A frameless motor comes as a loose magnet ring. It needs a part that centres the ring on the shaft and passes on its torque. Measure z from the face of the gear-side bearing.

- Shaft: steel, ground to 6 mm.
- Two ball bearings on the shaft, 22 mm apart face to face, must be held at that distance. Their inner rings are about 8.2 mm across outside.
- Magnet ring: 26 mm bore, 18 mm long, to stand from z 3 to z 21.
- Fixed walls surround both bearings: at z 0 on the gear side, and at z 22 out to a 9 mm radius on the other.
- Torque 1.2 N m at peak. An 8 to 1 gear follows, so the output feels this part's inertia 64 times over.
- The joint to the shaft must have no play in either direction.
- Yearly need: 400.

Play-free torque on a plain 6 mm shaft calls for a press fit. The bore is 0.03 mm under the shaft, a strain of 0.5 %. In aluminium that means up to about 350 MPa round the bore, more than 6061 bears but within 7075-T6. Steel would hold too, but its inertia is nearly three times as high.

The hub is turned, with the ring's seat and the bore finished in one chucking so that the magnets run true. The seat is 25.97 mm, which leaves a thin film for adhesive in the 26 mm ring. A flange of 28 mm, 1 mm thick, stops the ring at z 3.

Noses 8 mm across stand out at both ends and touch only the bearings' inner rings. They set the 22 mm distance and keep the spinning body 2 mm and 1 mm off the walls. Six holes of 6.5 mm on an 8.3 mm radius take out metal and leave a wall of 1.4 mm under the magnets.

The part in build123d (millimetres):

```python
"""Rotor hub.

Here z runs toward the gear, against the brief's z: the brief's z 0 lies at 47, and its z 22 at 25.
"""

import math
from collections import namedtuple
from build123d import *

PITCH = {2: 0.4, 2.5: 0.45, 3: 0.5, 4: 0.7, 5: 0.8, 6: 1.0}
DOWN = (Align.CENTER, Align.CENTER, Align.MAX)
Holes = namedtuple("Holes", "kind at mouth way d depth through sink counterbore", defaults=(False, 0, None))
Bearing = namedtuple("Bearing", "code bore od width")
Round = namedtuple("Round", "radius")  # a corner is (x, y), (x, y, chamfer) or (x, y, Round(radius))


def sin(angle):
    return math.sin(math.radians(angle))


def cos(angle):
    return math.cos(math.radians(angle))


def polar(radius, *angles):
    return [(radius * cos(a), radius * sin(a)) for a in angles]


def spaced(count, first=0):
    return [first + 360 * k / count for k in range(count)]


def pilot(holes):
    """Diameter and depth of the drilled hole under a tap or a reamer."""
    if holes.kind == "tap":
        return holes.d - PITCH[holes.d], holes.depth + 2.5 * PITCH[holes.d]
    return holes.d - 0.2, holes.depth + 0.6


def drill(*patterns):
    """Cuts patterns of drilled, reamed or tapped holes into the part that is being built."""
    for h in patterns:
        with Locations(*[Location((x, y, h.mouth), (0 if h.way < 0 else 180, 0, 0)) for x, y in h.at]):
            Cylinder(h.d / 2, h.depth, align=DOWN, mode=Mode.SUBTRACT)
            if h.kind != "drill" and not h.through:
                Cylinder(pilot(h)[0] / 2, pilot(h)[1], align=DOWN, mode=Mode.SUBTRACT)
            if h.sink:
                Cone(h.d / 2, h.sink / 2, (h.sink - h.d) / 2, align=DOWN, mode=Mode.SUBTRACT)
            if h.counterbore:
                Cylinder(h.counterbore[0] / 2, h.counterbore[1], align=DOWN, mode=Mode.SUBTRACT)


def figure(corners, plane=Plane.XY):
    """A sketch through the corners, with their chamfers and radii."""
    with BuildSketch(plane) as sketch:
        with BuildLine():
            Polyline(*[c[:2] for c in corners], close=True)
        make_face()
        for x, y, size in [c for c in corners if len(c) == 3]:
            corner = sketch.vertices().sort_by_distance((x, y, 0))[0]
            fillet(corner, size.radius) if isinstance(size, Round) else chamfer(corner, size)
    return sketch.sketch


def section(corners):
    """The half section (radius, z) of a round piece."""
    return figure(corners, Plane.XZ)


PLAY = 0.03  # on the diameter of spigots and bonded seats
HUB_GRIP = 0.03
ROTOR_BEARING = Bearing("686", 6, 13, 5)
STACK = 14
ROTOR_BORE_R = 13
ROTOR_OVERHANG = 2
HUB_BACK = 25
STACK_Z = 28
HOUSING_WALL_Z = 47
ROTOR_Z, ROTOR_TOP = STACK_Z - ROTOR_OVERHANG, STACK_Z + STACK + ROTOR_OVERHANG
SHAFT_R = ROTOR_BEARING.bore / 2
HUB_SECTION = [(4, HUB_BACK), (4, ROTOR_Z), (ROTOR_BORE_R - PLAY / 2, ROTOR_Z, 0.5), (ROTOR_BORE_R - PLAY / 2, ROTOR_TOP), (14, ROTOR_TOP), (14, ROTOR_TOP + 1),
               (4, ROTOR_TOP + 1), (4, HOUSING_WALL_Z), (SHAFT_R - HUB_GRIP / 2, HOUSING_WALL_Z, 0.3), (SHAFT_R - HUB_GRIP / 2, HUB_BACK)]
HUB_HOLES = Holes("drill", polar(8.3, *spaced(6)), ROTOR_TOP + 1, -1, 6.5, ROTOR_TOP + 1 - ROTOR_Z, True)

with BuildPart() as hub:
    revolve(section(HUB_SECTION), Axis.Z)
    drill(HUB_HOLES)

result = hub.part
```
